A walking aid's cloth seat hangs between two steel rails, and each edge of the cloth needs something inside its folded hem that spreads the pull over the screws; that makes 4,000 pieces a year. The rail is a 20 mm tube of 1.8 mm wall. The cloth is 1.5 mm thick and 187 mm wide along the rail, and six 3.5 × 13 mm tapping screws go into the rail at 9, 42, 75, 108, 141 and 174 mm from the cloth's rear edge. With 1,000 N on the seat and the cloth dipping 20° at the rails, each hem is pulled sideways to the screws with about 1,460 N, or 8 N/mm; the seat is used outdoors in rain.

The hem pulls evenly, but the screws hold at six points, so the piece is a small beam between them. A flat bar does this, and aluminium doesn't rust inside wet cloth. The 8 × 3 mm bar is rounded along its edges with a stock cutter, sawn, and drilled in a jig, which needs no shaping tool of its own.

The bar lies flat under the rail, with one layer of cloth between, so the pull acts across its 8 mm width. Over the 33 mm between screws the moment is about 8 × 33²/10 = 870 N mm. At a 4 mm hole, and with the rounded edges, the section modulus is 25 mm³, which gives 35 MPa against a yield of about 170. The hole leaves 2 mm of metal on each side.

At 3 mm thick, the bar leaves the fold room for an inside radius of 1.5 mm, but with square edges the pull would draw the cloth tight over two sharp corners. The four long edges are therefore rounded to 1 mm. It is 185 mm long and ends 1 mm inside each edge of the cloth, so its sawn corners stay covered. Holes of 3.6 mm would give the 3.5 mm screws only 0.1 mm of play, or 0.05 mm each way, while bar and rail, each drilled to ±0.1 mm, can differ by 0.2 mm. The holes are therefore 4 mm, which gives 0.25 mm each way.

The model, in CadQuery:

```python
"""Seat strip. The hem's fold pulls on its edge, and it hands the pull to the screws.

The origin is on the rail's axis, 141 mm ahead of the cloth's rear edge. Z runs forward along the rail, X from its axis toward the screws' heads.
"""

import cadquery as cq

RAIL_D = 20
SEAT_Y = (-141, 46)
SEAT_T = 1.5
SEAT_STRIP = (8, 3)
STRIP_EDGE = 1  # radius of the long edges, over which the hem is drawn tight
SEAT_SCREWS = [33 * k for k in range(-4, 2)]

SEAT_TOP = RAIL_D / 2 + SEAT_T
STRIP_SPAN = (SEAT_Y[0] + 1, SEAT_Y[1] - 1)
STRIP_HOLE_D = 4  # play for 3.5 screws, as the rail is drilled separately

strip = (
    cq.Workplane("XY", origin=(SEAT_TOP + SEAT_STRIP[1] / 2, 0, STRIP_SPAN[0]))
    .rect(SEAT_STRIP[1], SEAT_STRIP[0])
    .extrude(STRIP_SPAN[1] - STRIP_SPAN[0])
    .edges("|Z")
    .fillet(STRIP_EDGE)
    .copyWorkplane(cq.Workplane("YZ", origin=(SEAT_TOP + SEAT_STRIP[1], 0, 0)))
    .pushPoints([(0, z) for z in SEAT_SCREWS])
    .hole(STRIP_HOLE_D)
)

result = strip
```
